This part holds a 3.7 g hobby servo upright above a round foot, so that its shaft can turn a camera head. Datum: table z = 0, foot's axis x = y = 0.

Requirements:
- The foot offers a recess 33 x 21.8 mm, long side along x, with 2.6 mm corners. Its floor is at z = 17 and it is 1.2 mm deep. A well 30.6 mm across is open in its middle.
- The servo's case is 20 x 8.5 mm, centred, and hangs 13 mm below its ears. The ears are 1 mm thick and span 30.6 mm, with their undersides at z = 36 and 2 mm holes at x = ±13.3.
- The servo must be placed and kept from turning at 28 mN m.
- Its lead leaves the case's bottom and goes out toward +x. The fitted plug, 7.8 x 2.6 mm, must pass.
- Above z = 25, stay within 25 mm of the shaft at x = 5.5; the camera swings outside that.
- 50 a year, indoors, up to 40 °C.

Two posts on a 2 mm plate carry the ears, and the case hangs between them. The posts stand 22.6 mm apart, which leaves 1.3 mm at each end of the case. The case's bottom clears the plate by 4 mm, so the lead can bend out.

A 1.8 mm peg on each post enters an ear hole and fixes the servo's place and angle. It stands 0.6 mm proud of the ear, where a dab of hot glue can grip it.

At 28 mN m each post sees 28 / 26.6 = 1.05 N, 17 mm above the plate. Even if the two 5 x 3.7 mm legs beside the window each bend alone under half of that, 9 N mm, the stress is 0.8 MPa. PLA printed on its plate is ample, although the layers lie across the posts.

The window passes the plug on edge, and its gabled top needs no support. A 10 mm channel splits the plate, and a 6 mm bridge ties the halves together.

The part in build123d (millimetres):

```python
"""Servo stand. Its underside is z = 0 here, which lies 17 mm above the table; x and y are the foot's."""

from build123d import *

LEAD_IN = 0.4  # chamfer at the pegs' ends and the bed edges
PEG_D = 1.8  # printed pegs in the holes of the servo's ears
FOOT_H = 18.2
STAND_SINK = 1.2  # recess that locates and clocks the stand
POST_GAP, POST_T, POST_W, POST_TOP = 22.6, 5, 11.4, 36
PLATE_L, PLATE_W, PLATE_T, PLATE_CORNER = POST_GAP + 2 * POST_T, 21.4, 2, 2.4
PLATE_Z = FOOT_H - STAND_SINK
CHANNEL_W = 10
BRIDGE_W = 6  # ties the two feet together behind the servo
WINDOW_W, WINDOW_H = 4, 8.4  # passes the servo's plug on edge
EAR_PEG_H = 1.6  # a peg in each ear places and clocks the pan servo, under its glue
EAR_PITCH = 26.6
ABOVE = (Align.CENTER, Align.CENTER, Align.MIN)

height, eaves = POST_TOP - PLATE_Z, PLATE_T + WINDOW_H
with BuildPart() as stand:
    with BuildSketch():
        RectangleRounded(PLATE_L, PLATE_W, PLATE_CORNER)
        with Locations((0, -BRIDGE_W)):
            Rectangle(CHANNEL_W, PLATE_W, mode=Mode.SUBTRACT)
    extrude(amount=PLATE_T)
    with GridLocations(POST_GAP + POST_T, 0, 2, 1):
        Box(POST_T, POST_W, height, align=ABOVE)
    chamfer(stand.faces().sort_by(Axis.Z)[0].edges(), LEAD_IN)
    with BuildSketch(Plane.YZ):  # the lead's window is gabled, so that it prints without support
        Polygon((-WINDOW_W / 2, PLATE_T), (WINDOW_W / 2, PLATE_T), (WINDOW_W / 2, eaves), (0, eaves + WINDOW_W / 2), (-WINDOW_W / 2, eaves), align=None)
    extrude(amount=PLATE_L / 2, mode=Mode.SUBTRACT)
    with Locations((0, 0, height)), GridLocations(EAR_PITCH, 0, 2, 1):
        Cylinder(PEG_D / 2, EAR_PEG_H, align=ABOVE)
    chamfer(stand.edges().group_by(Axis.Z)[-1], LEAD_IN)

result = stand.part
```
